Please design the forearm housing between a robot's elbow casing and its wrist reducer. Distances run forward from the elbow axis, along the forearm's centre line.

- Casing: face at 410 mm, 130 mm bore 14 mm deep, open behind that at 124 mm across, twelve M10 threads on 208 mm, one 10 mm clocking pin on that circle, on the left.
- Reducer: flange face at 968 mm, twelve M10 holes on 190 mm, 6 mm clocking pin on that circle, on the left. Its 170 mm body reaches back to 948 mm and needs grease round its rear.
- A hollow shaft runs through. Its 90 mm bearing sits at 398 to 416 mm. Seals of 80 mm outside diameter sit at 418 to 426 and 920 to 928 mm; the space between them stays dry.
- Hose holder: two M8, 36 mm apart vertically, at 885 mm, 112 mm left of centre.

Bending at the casing face: 2,600 N m held, 8,800 N m peak. Ambient up to 45 °C. Low mass matters. Quantity: 300 a year.

Mass out here loads both elbow and shoulder, so the housing is aluminium A356. It is sand-cast with the mould split along its axis, heat-treated to T6, then turned at both ends. As cast it would yield near 85 MPa, too little under the washers and in the threads; T6 gives at least 165 MPa.

The tube is 148 mm outside and 122 mm inside. At peak, 8,800,000/171,000 = 51 MPa. It swells to 210 mm at the front, round the reducer's body and screws. Those M10 threads are 31 mm deep, because cast aluminium is soft.

The rear flange is 236 mm across and 20 mm thick. Its screws need wide hardened washers: 40 kN under a 25 mm washer is about 100 MPa.

The bearing seat is 0.02 mm tight. Aluminium outgrows the steel ring by 0.00086 mm per degree, so the grip is gone near 43 °C. A circlip groove behind the bearing holds it then.

A 14 mm bulkhead ahead of the dry space carries the front seal and closes the grease chamber. Two grease ports open just beyond it. A cast pad on the left takes the hose holder.

CAD program (CadQuery, mm):

```python
"""Upper arm: the forearm housing. z runs forward from the elbow axis along the centre line, x down and y to the left."""

import math
import cadquery as cq

UPPER_ARM = 1225
LEAD = 0.8  # lead-in chamfer of bores and spigots
BEVEL = 1
SLIP = 0.04  # clearance of a spigot or journal, taken off the shaft
SNUG = 0.02
PIN_DEPTH = {6: 10, 10: 14, 16: 18}
MARK_D, MARK_DEPTH = 5, 3  # zero marks: a pair lines up across each joint at its zero
TUBE_X = 410
TUBE_D = 148
TUBE_FLANGE = 236
TUBE_SPIGOT = 130
TUBE_CIRCLE = 208
BULGE_X, BULGE_D, NECK = 850, 210, 205
ROLL_BEARING_X = 398
NOSE_X, NOSE_D = 389, 116  # the tube's rear end, which holds the circlip behind the hollow shaft's bearing
BULKHEAD_X, BULKHEAD_T, THROAT_D, THROAT_CORED = 929, 14, 75, 70  # the wall behind the wrist reducer
DOWEL_D = 10
HOLDER_X = 885
HOLDER_Y = 112
PITCH = {8: 1.25, 10: 1.5}
CLEAR = {10: 11}  # ISO 273 medium
PLUG_D = 9.73
PLUG_DRILL = 8.8
PLUG_L = 8
BORE_CLIP_GROOVE = 93.5
BORE_CLIP_WIDTH = 3.15
ROLL_SEAT_D, ROLL_SEAT_W = 90 - SNUG, 18  # bearing 6011
ROLL_SEAL_D, ROLL_SEAL_W = 80, 8
WRIST_D, WRIST_LENGTH, WRIST_BACK = 170, 72, 52
WRIST_CIRCLE, WRIST_DOWEL = 190, 6
TUBE_END, ROLL_REAR = UPPER_ARM - NECK - WRIST_BACK, UPPER_ARM - NECK - WRIST_LENGTH
CORD_DEPTH = 1.6
CORD_GROOVE = 2.8


def turned(points):
    """Revolves a profile of (radius, height) about the z axis; a third number rounds that corner."""
    profile = cq.Sketch().polygon([p[:2] for p in (*points, points[0])])
    for x, y, r in (p for p in points if len(p) > 2):
        profile = profile.vertices(cq.selectors.NearestToPointSelector((x, y, 0))).fillet(r).reset()
    return cq.Workplane("XZ").placeSketch(profile).revolve(360, (0, 0, 0), (0, 1, 0))


def tapped(m, thread):
    """Core diameter, thread diameter, thread depth and core depth of a tapped hole."""
    return m - PITCH[m], m, thread, thread + math.ceil(3 * PITCH[m])


def pocket_wall(d, mouth, floor):
    return [(d / 2 + LEAD, mouth), (d / 2, mouth + math.copysign(LEAD, floor - mouth)), (d / 2, floor)]


TUBE_FLANGE_T, TUBE_RING_X = 20, TUBE_X - 6
TUBE_SKIN = [(TUBE_FLANGE / 2, TUBE_X + TUBE_FLANGE_T), (90, TUBE_X + TUBE_FLANGE_T), (90, TUBE_X + 26, 3), (82, TUBE_X + 32, 8),
             (TUBE_D / 2, TUBE_X + 90, 200), (TUBE_D / 2, BULGE_X - 25, 30), (BULGE_D / 2 - 2, BULGE_X + 20, 30)]
ROLL_SHOULDER, BULGE_ROOM = ROLL_BEARING_X + ROLL_SEAT_W, 80
ROLL_SEAL_FLOORS = ROLL_SHOULDER + 2 + ROLL_SEAL_W, BULKHEAD_X - 1 - ROLL_SEAL_W
TUBE_ROOM = [(THROAT_CORED / 2, ROLL_SEAL_FLOORS[0] + 3), (61, TUBE_X + 46), (61, BULGE_X - 15), (BULGE_ROOM, BULGE_X + 25),
             (BULGE_ROOM, BULKHEAD_X - BULKHEAD_T, 8), (THROAT_CORED / 2, BULKHEAD_X - BULKHEAD_T), (THROAT_CORED / 2, BULKHEAD_X),
             (BULGE_ROOM, BULKHEAD_X, 4)]
TUBE_REAR_BORE = [*pocket_wall(ROLL_SEAT_D, NOSE_X, ROLL_SHOULDER), *pocket_wall(ROLL_SEAL_D, ROLL_SHOULDER, ROLL_SEAL_FLOORS[0]),
                  (THROAT_D / 2, ROLL_SEAL_FLOORS[0]), (THROAT_D / 2, ROLL_SEAL_FLOORS[0] + 8)]
TUBE_CLIP_X = ROLL_BEARING_X - BORE_CLIP_WIDTH
TUBE_MOUTH = pocket_wall(WRIST_D, TUBE_END, ROLL_REAR - 2)
BULKHEAD_BORE = [*pocket_wall(ROLL_SEAL_D, BULKHEAD_X, ROLL_SEAL_FLOORS[1]),
                 (THROAT_D / 2, ROLL_SEAL_FLOORS[1]), (THROAT_D / 2, BULKHEAD_X - BULKHEAD_T - 2)]


def holder_pad():
    return (cq.Workplane("XY", origin=(0, HOLDER_Y, HOLDER_X))
            .polyline([(0, -30), (36, -30), (30, 0), (0, 0)]).close()
            .revolve(360, (0, 0, 0), (0, 1, 0)))


def tube_rear():
    """Nose, spigot and the face of the flange."""
    nose, spigot, step = NOSE_D / 2, (TUBE_SPIGOT - SLIP) / 2, ROLL_BEARING_X
    return [(nose - LEAD, NOSE_X), (nose, NOSE_X + LEAD), (nose, step), (spigot - LEAD, step), (spigot, step + LEAD), (spigot, TUBE_X),
            (TUBE_FLANGE / 2, TUBE_X)]


arm = turned([(THROAT_CORED / 2, NOSE_X), *tube_rear(), *TUBE_SKIN, (BULGE_D / 2, TUBE_END), (BULGE_ROOM, TUBE_END), *TUBE_ROOM[::-1]])
arm = arm.union(holder_pad())
for wall in (TUBE_REAR_BORE, BULKHEAD_BORE, TUBE_MOUTH):
    arm = arm.cut(turned([(0, wall[0][1]), *wall, (0, wall[-1][1])]))

# circlip groove in the bore, cord groove on the spigot
arm = arm.cut(cq.Workplane("XY", origin=(0, 0, TUBE_CLIP_X)).circle(BORE_CLIP_GROOVE / 2).extrude(BORE_CLIP_WIDTH))
arm = arm.cut(cq.Workplane("XY", origin=(0, 0, TUBE_RING_X - CORD_GROOVE / 2))
              .circle(TUBE_SPIGOT / 2 + 1).circle(TUBE_SPIGOT / 2 - CORD_DEPTH).extrude(CORD_GROOVE))

# bevelled edges of the flange and the front end
for d, z in ((TUBE_FLANGE, TUBE_X + TUBE_FLANGE_T), (BULGE_D, TUBE_END)):
    arm = arm.cut(turned([(d / 2 - 2 * BEVEL, z + BEVEL), (d / 2 + LEAD, z - BEVEL - LEAD), (d / 2 + LEAD, z + BEVEL)]))

# flange: bolts and dowel
flange_face = cq.Workplane("YX", origin=(0, 0, TUBE_X))
arm = arm.copyWorkplane(flange_face).polarArray(TUBE_CIRCLE / 2, 15, 360, 12).hole(CLEAR[10], TUBE_FLANGE_T)
arm = arm.copyWorkplane(flange_face).pushPoints([(TUBE_CIRCLE / 2, 0)]).hole(DOWEL_D, PIN_DEPTH[DOWEL_D])

# front end: the wrist reducer's bolts and dowel
front_face = cq.Workplane("XY", origin=(0, 0, TUBE_END))
arm = arm.copyWorkplane(front_face).polarArray(WRIST_CIRCLE / 2, 15, 360, 12).cboreHole(*tapped(10, 31))
arm = arm.copyWorkplane(front_face).pushPoints([(0, WRIST_CIRCLE / 2)]).hole(WRIST_DOWEL, PIN_DEPTH[WRIST_DOWEL])

# zero mark
arm = (arm.copyWorkplane(cq.Workplane("ZY", origin=(-BULGE_D / 2, 0, TUBE_END - 10)))
       .pushPoints([(0, 0)]).hole(MARK_D, MARK_DEPTH))

# holder bolts
arm = (arm.copyWorkplane(cq.Workplane("ZX", origin=(0, HOLDER_Y, HOLDER_X)))
       .pushPoints([(0, -18), (0, 18)]).cboreHole(*tapped(8, 15)))

# plugged ports
for plane, side in (("YZ", 1), ("ZY", -1)):
    arm = (arm.copyWorkplane(cq.Workplane(plane, origin=(side * (BULGE_D / 2 - 0.5), 0, BULKHEAD_X + 9)))
           .pushPoints([(0, 0)]).cboreHole(PLUG_DRILL, PLUG_D, PLUG_L + 4, 28))

result = arm
```
